One cage spaces, guides and retains a row of 16 rollers. Heights are from the bearing's mid-plane, on its axis.

- Rollers: 25 mm across, 26 mm long, profile radius 83.5 mm. Centres at 72.2 mm radius and 16 mm height; axes lean 12.5 degrees, nearer the bearing's axis at the top. 
- Round recess in each roller end, 11 mm across, 1.2 mm deep.
- Room: a second cage faces this one below the mid-plane. Stay under 32 mm height. The inner ring is 116 mm across at 30 mm height and 127.4 at the mid-plane; the outer raceway is a sphere of 86.5 mm radius.
- The working load bypasses the cage. With the bearing swung open, it must hold each 93 g roller from falling outwards and let it tip only about 1 degree.
- Rollers go in from outside, without scraping their barrels.
- Greased, up to 120 °C.
- 40,000 a year.

Forty thousand a year suits press tools: DC01 sheet, 2 mm thick, drawn to a flanged cone, punched, coined and phosphated.

Only 3 mm separates the rollers, so the bars lie 6.5 mm inside their axes, where there is room for about 4 mm of width. Flanks coined to 40 degrees touch each barrel in its middle, with 0.3 mm of side play.

Such bars can't retain a roller. A 2.5 mm nib on the lower flange does, reaching 0.35 mm into the end recess. It stands on a tongue 14 mm long, flattened to 1 mm, which gives way by 0.25 mm as the roller goes in. That takes about 16 N and 350 MPa; the flattened steel should yield near 500, to be proved. The barrel isn't squeezed.

Two beads beside the nib bear on the flat of the roller's end, steer it and limit its tipping. The upper flange's 117 mm bore clears the inner ring by 0.5 mm.

The part in CadQuery (millimetres):

```python
"""Cage."""

import cadquery as cq
from math import cos, radians, sin, sqrt

WIDTH = 64
SPHERE_R = 86.5  # also the profile radius of the inner raceways
CONTACT = 12.5  # degrees
CLEARANCE = 0.08  # radial, group CN
ROLLERS = 16  # in each row
ROLLER_D, ROLLER_L, ROLLER_CORNER = 25, 26, 0.8
RECESS_D = 11
SHEET, BEND_R = 2, 1.5
CAGE_GAP = 0.2  # between the two middle flanges
CAGE_H, CAGE_BORE, RIM_D = 31.5, 117, 159
BAR_DROP = 6.5  # from the roller axes in to the bars
WINDOW_L, WINDOW_W, WINDOW_Z, WINDOW_CORNER = 24, 18, 14.9, 1  # as punched
NOTCH_W, NOTCH_TO = 16.4, 70.5  # carries the window on through the bend
END_PLAY = 0.2
SIDE_PLAY = 0.3
FLANK = 40  # degrees: each bar is coined to a face that the barrel touches in its middle
RAMP, RAMP_DROP = 30, 7.1  # lead-in on the pocket's outer end
BEAD_R, BEAD_SPAN, BEAD_FROM = 5, 12, 1
NIB_D, NIB_REACH, NIB_PLAY = 2.5, 0.35, 0.35
TONGUE_L, TONGUE_TAPER, TONGUE_SKEW, SLIT = 14, 3, 1.5, 1.5
TONGUE_T, FLAT_L, FLAT_W, RUN_OUT_R = 1, 13, 4.5, 4
SIN, COS = sin(radians(CONTACT)), cos(radians(CONTACT))
ROLLER_AT = SPHERE_R - ROLLER_D / 2 - CLEARANCE / 4  # from the centre, along the contact line
ROLLER_SEAT = cq.Location((0, 0, 0), (0, 1, 0), -CONTACT) * cq.Location((ROLLER_AT, 0, 0))
POCKETS = [cq.Location((0, 0, 0), (0, 0, 1), k * 360 / ROLLERS) for k in range(ROLLERS)]
POCKET_END = (ROLLER_L + END_PLAY) / 2
BACK, FRONT = CAGE_GAP / 2, CAGE_GAP / 2 + SHEET  # faces of the middle flange
NIB_FOOT = cq.Vector(
    *(ROLLER_SEAT * cq.Location((NIB_PLAY - RECESS_D / 2, 0, NIB_REACH - ROLLER_L / 2))).toTuple()[0]
)
TONGUE = cq.Location((NIB_FOOT.x + NIB_D / 2, 0, 0), (0, 0, 1), -90 - TONGUE_SKEW)  # at the nib, with x toward the root


def in_pockets(tool):
    """A copy of the tool at every pocket."""
    return cq.Workplane("XY").newObject([shape.moved(pocket) for pocket in POCKETS for shape in tool.vals()])


def cone(z, drop):
    """The point at height z on a cone that lies drop inside the roller axes."""
    return (ROLLER_AT - drop - z * SIN) / COS, z


def cage_cup():
    """The drawn cone with both flanges."""
    outside = [(RIM_D / 2, FRONT), cone(FRONT, BAR_DROP), cone(CAGE_H, BAR_DROP), (CAGE_BORE / 2, CAGE_H)]
    inside = [
        (CAGE_BORE / 2, CAGE_H - SHEET),
        cone(CAGE_H - SHEET, BAR_DROP + SHEET),
        cone(BACK, BAR_DROP + SHEET),
        (RIM_D / 2, BACK),
    ]
    section = cq.Sketch().polygon(outside + inside + outside[:1])
    for bend, radius in zip(outside[1:3] + inside[1:3], (BEND_R, BEND_R + SHEET) * 2):
        section = section.reset().vertices(cq.selectors.NearestToPointSelector((*bend, 0))).fillet(radius)
    return cq.Workplane("XZ").placeSketch(section.reset()).revolve(360, (0, 0, 0), (0, 1, 0))


def window():
    """A window as punched through the wall."""
    start = CAGE_BORE / 2 - WINDOW_W / 2
    return (
        cq.Workplane("YZ", origin=(start, 0, WINDOW_Z))
        .rect(WINDOW_W, WINDOW_L)
        .extrude(NOTCH_TO - start)
        .edges("|X")
        .fillet(WINDOW_CORNER)
    )


def tongue_edge(side, along, out):
    """A point beside the tongue's axis, measured along and square to its tapered side."""
    taper = radians(TONGUE_TAPER)
    return along * cos(taper) - out * sin(taper), side * (along * sin(taper) + out * cos(taper))


def notch():
    """What is punched out of the flange at a window: a notch, and a slit round the tongue."""
    inner, middle, outer = NIB_D / 2, NIB_D / 2 + SLIT / 2, NIB_D / 2 + SLIT
    tongue = (
        cq.Workplane(cq.Plane(TONGUE))
        .moveTo(*tongue_edge(1, TONGUE_L, inner))
        .lineTo(*tongue_edge(1, 0, inner))
        .threePointArc((-inner, 0), tongue_edge(-1, 0, inner))
        .lineTo(*tongue_edge(-1, TONGUE_L, inner))
        .close()
        .extrude(CAGE_H)
    )
    slit = (
        cq.Workplane(cq.Plane(TONGUE))
        .moveTo(*tongue_edge(1, TONGUE_L, inner))
        .threePointArc(tongue_edge(1, TONGUE_L + SLIT / 2, middle), tongue_edge(1, TONGUE_L, outer))
        .lineTo(*tongue_edge(1, 0, outer))
        .threePointArc((-outer, 0), tongue_edge(-1, 0, outer))
        .lineTo(*tongue_edge(-1, TONGUE_L, outer))
        .threePointArc(tongue_edge(-1, TONGUE_L + SLIT / 2, middle), tongue_edge(-1, TONGUE_L, inner))
        .close()
        .extrude(CAGE_H)
    )
    return (
        cq.Workplane("XY", origin=(NOTCH_TO - 1.5 * SHEET, 0, 0))
        .rect(3 * SHEET, NOTCH_W)
        .extrude(CAGE_H)
        .edges("|Z")
        .fillet(BEND_R)
        .union(slit)
        .cut(tongue)
    )


def pocket_coin():
    """The room that is coined round a roller: two flanks that follow its barrel, ends square to it, and the lead-in."""
    middle = (ROLLER_D + SIDE_PLAY * cos(radians(FLANK))) / 2
    end = middle - SPHERE_R + sqrt(SPHERE_R**2 - POCKET_END**2)
    barrel = (
        cq.Workplane("YZ")
        .moveTo(end, -POCKET_END)
        .threePointArc((middle, 0), (end, POCKET_END))
        .lineTo(-end, POCKET_END)
        .threePointArc((-middle, 0), (-end, -POCKET_END))
        .close()
        .extrude(ROLLER_D, both=True)
        .edges("|X")
        .fillet(ROLLER_CORNER)
    )
    ramp = (
        cq.Workplane("XY")
        .box(SHEET, WINDOW_W, SHEET, centered=(False, True, False))
        .translate((0, 0, -SHEET))
        .rotate((0, 0, 0), (0, 1, 0), -RAMP)
        .translate((-RAMP_DROP, 0, POCKET_END))
    )
    coin = (
        barrel.rotate((0, 0, 0), (0, 0, 1), FLANK)
        .intersect(barrel.rotate((0, 0, 0), (0, 0, 1), -FLANK))
        .union(ramp)
    )
    return cq.Workplane(obj=coin.val().moved(ROLLER_SEAT))


def beads(radius):
    """The front or the back of a pocket's two beads."""
    start, end = BEAD_FROM, BEAD_FROM + 2 * BEAD_R
    d = radius * sin(radians(45))
    bead = (
        cq.Workplane("XY")
        .moveTo(start - radius, 0)
        .threePointArc((start - d, -d), (start, -radius))
        .lineTo(end, -radius)
        .threePointArc((end + d, -d), (end + radius, 0))
        .close()
        .revolve(360, (0, 0, 0), (1, 0, 0))
    )
    return cq.Workplane("XY").newObject(
        [
            bead.val().moved(ROLLER_SEAT * cq.Location((0, side * BEAD_SPAN / 2, -POCKET_END - BEAD_R)))
            for side in (1, -1)
        ]
    )


def tongue_coins():
    """What flattens the tongue from both faces, and runs out in a radius at its root."""
    spacing = TONGUE_T + 2 * RUN_OUT_R
    coin = (
        cq.Workplane("XZ", origin=(FLAT_L, 0, BACK + SHEET / 2 + spacing / 2))
        .moveTo(0, -RUN_OUT_R)
        .threePointArc((RUN_OUT_R, 0), (0, RUN_OUT_R))
        .lineTo(-FLAT_L - SLIT, RUN_OUT_R)
        .lineTo(-FLAT_L - SLIT, -RUN_OUT_R)
        .close()
        .extrude(FLAT_W / 2, both=True)
    )
    return cq.Workplane("XY").newObject(
        [c.val().moved(TONGUE) for c in (coin, coin.translate((0, 0, -spacing)))]
    )


def nib():
    """The nib that stands on the flattened tongue."""
    foot = BACK + (SHEET + TONGUE_T) / 2
    pin = cq.Workplane("XY", origin=(0, 0, foot)).circle(NIB_D / 2).extrude(NIB_FOOT.z - foot)
    return cq.Workplane(obj=pin.val().moved(TONGUE))


def coined_cage():
    """The cage before its flange is notched."""
    return (
        cage_cup()
        .union(in_pockets(beads(BEAD_R)))
        .cut(in_pockets(beads(BEAD_R - SHEET)))
        .intersect(cq.Workplane("XY", origin=(0, 0, BACK)).circle(RIM_D / 2).extrude(WIDTH))
        .cut(in_pockets(window()))
        .cut(in_pockets(pocket_coin()))
        .cut(in_pockets(tongue_coins()))
        .union(in_pockets(nib()))
    )


result = coined_cage().cut(in_pockets(notch()))
```
